The label identifies a hobby servo and is stuck on by hand after the final test. It goes into a flat recess in the moulded nylon top, 10.8 × 15.6 mm and 0.2 mm deep, with 0.2 mm corner radii. Horns and fingers pass over the recess, so nothing may stand above its rim. There is no load beyond handling. The servo is used dry, with its case at up to 65 °C. We use 300,000 a year.

Self-adhesive PET film stands the warmth and comes on a roll, so a steel-rule die can cut it. At 0.1 mm thick it lies 0.1 mm below the recess's rim, where a passing finger can't catch its edge.

The blank is 9.8 × 15.2 mm. That leaves 0.5 mm at each end of the short dimension and 0.2 mm at each end of the long one for placing by hand. Corners of 0.5 mm radius clear the recess's 0.2 mm corners and are less ready to lift than sharp ones.

Blank film wouldn't identify the servo, so the type, SG-5010, is printed on the roll before the labels are cut. Black letters 2 mm high take about 11 mm of the 15.2 mm length. UV-cured ink holds on PET and stands handling, and at a few micrometres thick it stays well below the rim.

The part in build123d (millimetres):

```python
"""Label. Self-adhesive film, printed with the type, SG-5010, before it is cut; the print isn't modelled."""

from build123d import *

LABEL_L, LABEL_W, LABEL_R, LABEL_T = 9.8, 15.2, 0.5, 0.1

with BuildPart() as label:
    with BuildSketch():
        RectangleRounded(LABEL_L, LABEL_W, LABEL_R)
    extrude(amount=LABEL_T)

result = label.part
```
